We need the ball for a 3/4 inch gas valve, 200,000 a year. It sits between two PTFE seats, one on each side along the pipe, with nothing else to locate it. Each seat touches a 28 mm sphere on a band from 17.6 to 19.7 mm across, centred on the pipe's axis.

The stem turns it from above by a tang 3.9 mm thick and 12 mm long, which reaches down to 11.2 mm above the ball's centre. With the valve open the tang lies across the pipe; it turns 90° to shut. Torque is up to 3 N m.

Open, the clear bore must be 17 mm or more. Shut, the ball has to seal 5 bar from either side, so let the gas push it along the pipe into the far seat. It may stand for years between turns and mustn't scratch the seats.

The seats fix the sphere at 28 mm, so the real choice is the bore. At 17.5 mm it matches the seats' 17.6 mm opening and gives more flow than asked. Its rims are rounded to 0.3 mm, since a sharp edge would cut the PTFE. The sphere is then whole from 41.3° off the bore's axis. Shut, that is 48.7° off the pipe's axis, while the seat's band ends at about 45°.

The slot is 4 mm wide and runs across the bore. Shut, it lies along the pipe, and the ball can slide on the tang. Its floor, 11 mm above the centre, clears the tang by 0.2 mm, leaves 2.25 mm of metal over the bore and stays outside the seat's band.

I turn it in CW617N brass from hollow bar, which saves drilling out the bore, then slot and polish it. Nickel and chrome plating gives the seats a hard, smooth surface.

The model, in FreeCAD:

```python
"""Ball."""

import math

import FreeCAD as App
import Part
from FreeCAD import Vector

BORE_D = 17.5
BALL_D, BALL_RIM_R = 28, 0.3
SLOT_W, SLOT_Z = 4, 11

# Centre of the rim arc, tangent to both the bore and the sphere
rim_y = BORE_D / 2 + BALL_RIM_R
rim_x = math.sqrt((BALL_D / 2 - BALL_RIM_R) ** 2 - rim_y**2)
k = (BALL_D / 2) / (BALL_D / 2 - BALL_RIM_R)

bore_left = Vector(-rim_x, BORE_D / 2, 0)
bore_right = Vector(rim_x, BORE_D / 2, 0)
ball_right = Vector(rim_x * k, rim_y * k, 0)
ball_left = Vector(-rim_x * k, rim_y * k, 0)

# rounded rims wipe the seats without cutting them
outline = Part.Wire([
    Part.LineSegment(bore_left, bore_right).toShape(),
    Part.Arc(bore_right, Vector(rim_x + BALL_RIM_R, rim_y, 0), ball_right).toShape(),
    Part.Arc(ball_right, Vector(0, BALL_D / 2, 0), ball_left).toShape(),
    Part.Arc(ball_left, Vector(-rim_x - BALL_RIM_R, rim_y, 0), bore_left).toShape(),
])
ball = Part.Face(outline).revolve(Vector(0, 0, 0), Vector(1, 0, 0), 360)

# The slot crosses the bore, so that the shut ball floats into the downstream seat
slot = Part.makeBox(SLOT_W, BALL_D, BALL_D / 2, Vector(-SLOT_W / 2, -BALL_D / 2, SLOT_Z))

result = ball.cut(slot)
Part.show(result)
```
